Electronics in our boat sit in a sealed box that must come out for service through a hatchway 254 mm wide, lying aft of it. Please design the carrier that joins box and hull.

Origin: under the box's centre, on top of two lengthwise frames, x forward. The frames are 10 mm thick, centred at y ±70. At the front each has a hook: its slot is 2.4 mm high, opens aft at x 80 and ends at x 88.4. M4 threaded inserts stand in the frames at x -113, the only place that a driver reaches from the hatchway.

The box has four rubber mounts with M4 studs at (±77, ±86). The studs reach 10 mm down, and their nuts go on from below. Box and contents weigh about 1.5 kg. A quay bump slows the boat at about 45 m/s², which throws the box forward with some 70 N. Damp air; 100 a year.

The hooks suggest a flat plate that slides in from aft and is fastened only where a driver reaches. In 2 mm 5052 aluminium it enters the 2.4 mm slots with 0.4 mm to spare. Its front edge at x 88 reaches 8 mm under the hooks, which hold it down. It stays 0.4 mm short of their ends, so in a bump the two screws take the 70 N, only 35 N each.

It reaches aft to x -120, past two 4.5 mm holes at (-113, ±70). At 192 mm wide it holds the mounts 10 mm from its edges and passes the hatchway easily. The mounts' nuts hang outside the frames.

A window of 180 x 128 mm takes out what carries nothing and leaves about 90 g. The side strips start at y 64, so they still cover the full width of the frames. One laser cut makes it all, without a bend.

The part in build123d (millimetres):

```python
"""Sled. Carries the box on its rubber mounts, and comes out with it through the hatchway for service."""

from build123d import *

THIN_PLATE = 2
STRINGER_Y = 70
BOX_FOOTPRINT = (154, 172)
SLED_X, SLED_WIDTH, SLED_WINDOW, SLED_SCREW_X = (-120, 88), 192, (180, 128), -113
CLEAR = {3: 3.4, 4: 4.5, 5: 5.5, 6: 6.6, 10: 10.2, 12: 12.2}
SIDES = (-1, 1)  # starboard, port


def corners_of(size):
    return [(x * size[0] / 2, y * size[1] / 2) for x in SIDES for y in SIDES]


def plate(size, radius, thickness, holes, centre=(0, 0)):
    """A flat piece with round corners; holes: (places, diameter)."""
    with BuildPart() as part:
        with BuildSketch():
            with Locations(centre):
                RectangleRounded(*size, radius)
            for places, d in holes:
                with Locations(*places):
                    Circle(d / 2, mode=Mode.SUBTRACT)
        extrude(amount=thickness)
    return part.part


BOX_FEET, SLED_SCREWS = corners_of(BOX_FOOTPRINT), [(SLED_SCREW_X, side * STRINGER_Y) for side in SIDES]

(aft, fore), middle = SLED_X, (sum(SLED_X) / 2, 0)
with BuildPart() as sled:
    add(plate((fore - aft, SLED_WIDTH), 6, THIN_PLATE, [(BOX_FEET + SLED_SCREWS, CLEAR[4])], middle))
    with BuildSketch():
        with Locations(middle):
            RectangleRounded(*SLED_WINDOW, 12)
    extrude(amount=THIN_PLATE, mode=Mode.SUBTRACT)

result = sled.part
```
